An operator sets the tape width of a bench machine by turning this part with the fingers, about sixteen turns from one end of the range to the other. It sits on a shaft of 7.96 mm that stands 16 mm out of a round seat, 44 mm across, on the base's sloping front; from the seat's face outward, the shaft has a flat 3.5 mm from its axis, from 3 mm to its end. The drive's thread needs 30 N × 9 mm × 0.22 = 0.06 N·m and its sprung bearings 150 N × 6.2 mm × 0.15 = 0.14 N·m; 150 are made a year, for a workshop where hands touch them all day.

Fingers must get a hold close to a sloping panel and turn many times without tiring. The knob therefore has a slim neck, 26 mm across and 15 mm high, under a head of 33 mm. The neck keeps the fingertips clear of the seat. At the head's rim the torque takes 0.20 N·m / 0.0165 m = 12 N, which is light. Twelve flutes, 1 mm deep, stop the fingers from slipping.

It is turned from 6061 bar, and the flutes are milled. Tumbling takes off the burrs that a hand would feel, and anodising protects the surface.

The 8 mm bore is reamed 16 mm deep and stays blind, so the head's face is closed. An M4 set screw enters the neck 8 mm above its lower end, where it meets the shaft's flat. It passes on the torque by the flat, not by friction alone.

The model, in FreeCAD:

```python
"""Width knob."""

import math

import FreeCAD as App
import Part
from FreeCAD import Vector

KNOB_SCREW_H = 8


def around(radius, count, z=0, start=0):
    """Points on a bolt circle."""
    angles = [math.radians(start + 360 * k / count) for k in range(count)]
    return [Vector(radius * math.cos(a), radius * math.sin(a), z) for a in angles]


def turned(points):
    """A turned solid from the (radius, z) corners of its half section."""
    corners = [Vector(r, 0, z) for r, z in points]
    section = Part.Face(Part.makePolygon(corners + corners[:1]))
    return section.revolve(Vector(0, 0, 0), Vector(0, 0, 1), 360)


def ream(d, depth):
    """Blind reamed hole, drilled a little deeper, going up from the origin."""
    pilot = (d - (0.1 if d <= 4 else 0.2)) / 2
    return turned([
        (0, 0),
        (d / 2, 0),
        (d / 2, depth),
        (pilot, depth),
        (pilot, depth + 1),
        (0, depth + 1 + 0.6 * pilot),
    ])


# Both ends are chamfered
knob = turned([
    (0, 0),
    (12.5, 0),
    (13, 0.5),
    (13, 15),
    (16.5, 15),
    (16.5, 21.5),
    (15, 23),
    (0, 23),
])

flutes = [Part.makeCylinder(6 / 2, 8, point, Vector(0, 0, -1)) for point in around(18.5, 12, 23, 15)]
bore = ream(8, 16)
screw_hole = Part.makeCylinder(4 / 2, 13, Vector(13, 0, KNOB_SCREW_H), Vector(-1, 0, 0))

for tool in flutes + [bore, screw_hole]:
    knob = knob.cut(tool)

result = knob.removeSplitter()
Part.show(result)
```
